We need the block that holds the free end of a ball screw. Datum: its outer face y = 0, x from the middle, z from the base's underside.

- Seats at z = 34.3, outside x = ±31; M6 at x = ±39, y = 17.5 and 28.5; 4 mm dowels at x = ±46, y = 23. The block must shift 0.3 mm sideways for alignment.
- The trough between is 59 mm wide, floor at z = 5; coolant must drain out.
- Bearing 32 by 9 mm at z = 34, y = 24 to 33, free to slide 0.5 mm.
- Two buffers, 18 by 25 mm with M5 studs, at x = ±11.5, z = 62, faces at y = 45. Together they push 3.6 kN outward.
- End plate: M4 at x = ±37, z = 61; its 3 mm flange lies under the cover to y = 14, bent to an inside radius of 3.2 mm.
- Cover at z = 84.5: M4 at x = ±26.5, y = 7; M5 at x = ±22, y = 29.
- Carriage parts pass beyond x = ±33 above z = 62, down to y = 25.

200 a year.

Bearing, buffers, end plate and cover all meet here, so I mill one piece from 6061-T6 bar, 35 mm thick.

A tower 62 mm wide rises to the cover and stays inside the passing carriage parts. Ears only 11 mm thick reach out for the end plate's screws. A keel fills the trough with 0.5 mm to spare, and a 5 mm hole through it lets coolant out.

The bearing's bore is 32.02 mm and runs right through, so the outer ring can slide as the base warms.

The buffers stand in recesses 15 mm deep and 21.5 mm wide. That leaves 10 mm proud and gives the rubber room to bulge. Their 3.6 kN acts 28 mm above the seat; tipping about the outer edge puts about 1.3 kN on each of the two inner M6 screws.

The dowels sit in forks 4.05 mm wide, open to the sides. They keep the block square while it slides into line. A rebate takes the end plate's flange. Its 3.5 mm chamfer clears the bend, because both its edges lie beyond the 3.2 mm inside radius. With a 2.2 mm chamfer the edges would dig 0.15 mm into that radius, and the plate couldn't seat.

CAD program (build123d, mm):

```python
"""Idle block."""

from build123d import *

AXIS_Z = 34
PITCH = {3: 0.5, 4: 0.7, 5: 0.8, 6: 1}
CLEARANCE = {3: 3.4, 4: 4.5, 5: 5.5, 6: 6.6}
POINT = 0.3  # a 118 degree drill point, in diameters
LEAD_IN = 0.5
SEAT_Z = 34
UPPER_ROW_Z = 61
RAIL_X = 39
COVER_Z = 87
COVER_T = 2.5
COVER_SCREWS = {4: (26.5, 7), 5: (22, 29)}  # thread: x, distance from the base's end
PLATE_T = 3.04
FLANGE_Y = 14
EAR_SCREW = (37, UPPER_ROW_Z)
BLOCK_T, BLOCK_Z, KEEL_X, TOWER_X = 35, 5.5, 29, 31
BLOCK_TOP = COVER_Z - COVER_T
FOOT_X, FOOT_H = 50, 10
SHIM_T = 0.3
FOOT_Z = SEAT_Z + SHIM_T
EAR_X, EAR_T, EAR_Z, EAR_ROOT_R = 44, 11, 68, 5
REBATE_Y, BEND_CHAMFER = FLANGE_Y + 0.5, 3.5  # the chamfer must exceed the bend's inside radius of 3.2
FOOT_SCREWS = [(x, y) for x in (-RAIL_X, RAIL_X) for y in (17.5, 28.5)]
FOOT_DOWEL_X, FOOT_DOWEL_Y = 46, 23
FORK_W, FORK_SET = 4.05, 0.3  # the dowels square the block and back up its screws; it slides across on them to be set to the nut
COVER_THREAD_L = {4: 8, 5: 11}
BUFFER_X, BUFFER_Z = 11.5, 62  # where the carriage strikes the buffers
BUFFER_RECESS_D, BUFFER_SINK, BUFFER_THREAD_L = 21.5, 15, 9.5  # with room to bulge
DRAIN_BORE_D, DRAIN_BORE_Z = 5, 9.5
IDLE_D = 32
BORE_PLAY = 0.01
FRONT = (Align.CENTER, Align.MIN, Align.MIN)
UP = (0, 0, 1)
NEAR = (0, -1, 0)
FAR = (0, 1, 0)


def pair(x, other):
    return [(-x, other), (x, other)]


def facing(way, point):
    return Plane(point, x_dir=(0, 1, 0) if way[0] else (1, 0, 0), z_dir=way).location


def on_z(z, points, way=UP):
    return [facing(way, (x, y, z)) for x, y in points]


def on_y(y, points, way=NEAR):
    return [facing(way, (x, y, z)) for x, z in points]


def turned(profile):
    """A body of revolution about z, from its (radius, z) corners."""
    with BuildPart() as body:
        with BuildSketch(Plane.XZ):
            Polygon(*profile, align=None)
        revolve(axis=Axis.Z)
    return body.part


def core(size):
    return round(size - PITCH[size], 1)


def drill_depth(size, thread):
    return thread + 3 * PITCH[size]


def tapped(size, thread, depth=None):
    r, depth = core(size) / 2, depth or drill_depth(size, thread)
    return turned([(0, 0), (size / 2, 0), (size / 2, -thread), (r, -thread), (r, -depth), (0, -depth - POINT * 2 * r)])


def plain(d, depth):
    return turned([(0, 0), (d / 2, 0), (d / 2, -depth), (0, -depth)])


def seat(d, depth):
    return turned([(0, 0), (d / 2 + LEAD_IN, 0), (d / 2, -LEAD_IN), (d / 2, -depth), (0, -depth)])


def cut(hole, places):
    with Locations(*places):
        add(hole, mode=Mode.SUBTRACT)


def bearing_block():
    """The block before its bearing bore and drain hole are cut. The outer face lies at y = 0."""
    with BuildPart() as block:
        with Locations((0, 0, BLOCK_Z)):
            Box(2 * KEEL_X, BLOCK_T, FOOT_Z - BLOCK_Z, align=FRONT)
        with Locations((0, 0, FOOT_Z)):
            Box(2 * FOOT_X, BLOCK_T, FOOT_H - SHIM_T, align=FRONT)
            Box(2 * EAR_X, EAR_T, EAR_Z - FOOT_Z, align=FRONT)
            Box(2 * TOWER_X, BLOCK_T, BLOCK_TOP - FOOT_Z, align=FRONT)
        with BuildSketch(Plane.XY.offset(SEAT_Z + FOOT_H)):  # the cutter's radius between ear and tower
            for side in (-1, 1):
                with Locations((side * (TOWER_X + EAR_ROOT_R / 2), EAR_T + EAR_ROOT_R / 2)):
                    Rectangle(EAR_ROOT_R, EAR_ROOT_R)
                with Locations((side * (TOWER_X + EAR_ROOT_R), EAR_T + EAR_ROOT_R)):
                    Circle(EAR_ROOT_R, mode=Mode.SUBTRACT)
        extrude(amount=EAR_Z - SEAT_Z - FOOT_H)
        # Rebate for the end plate's flange, chamfered to clear its bend
        with Locations((0, 0, BLOCK_TOP - PLATE_T)):
            Box(2 * TOWER_X, REBATE_Y, PLATE_T, align=FRONT, mode=Mode.SUBTRACT)
        chamfer(block.edges().filter_by(Axis.X).group_by(Axis.Y)[0].sort_by(Axis.Z)[-1], BEND_CHAMFER)
        cut(plain(CLEARANCE[6], FOOT_H), on_z(SEAT_Z + FOOT_H, FOOT_SCREWS))
        with BuildSketch(Plane.XY.offset(SEAT_Z)):
            with Locations(*pair(FOOT_X, FOOT_DOWEL_Y)):
                SlotCenterToCenter(2 * (FOOT_X - FOOT_DOWEL_X + FORK_SET), FORK_W)
        extrude(amount=FOOT_H, mode=Mode.SUBTRACT)
        cut(tapped(4, COVER_THREAD_L[4]), on_z(BLOCK_TOP - PLATE_T, pair(*COVER_SCREWS[4])))
        cut(tapped(5, COVER_THREAD_L[5]), on_z(BLOCK_TOP, pair(*COVER_SCREWS[5])))
        cut(plain(4, EAR_T + EAR_ROOT_R), on_y(0, pair(*EAR_SCREW)))
        cut(plain(BUFFER_RECESS_D, BUFFER_SINK), on_y(BLOCK_T, pair(BUFFER_X, BUFFER_Z), FAR))
        cut(tapped(5, BUFFER_THREAD_L), on_y(BLOCK_T - BUFFER_SINK, pair(BUFFER_X, BUFFER_Z), FAR))
    return block.part


with BuildPart() as block:
    add(bearing_block())
    cut(seat(IDLE_D + 2 * BORE_PLAY, BLOCK_T), on_y(BLOCK_T, [(0, AXIS_Z)], FAR))
    cut(plain(DRAIN_BORE_D, BLOCK_T), on_y(0, [(0, DRAIN_BORE_Z)]))

result = block.part
```
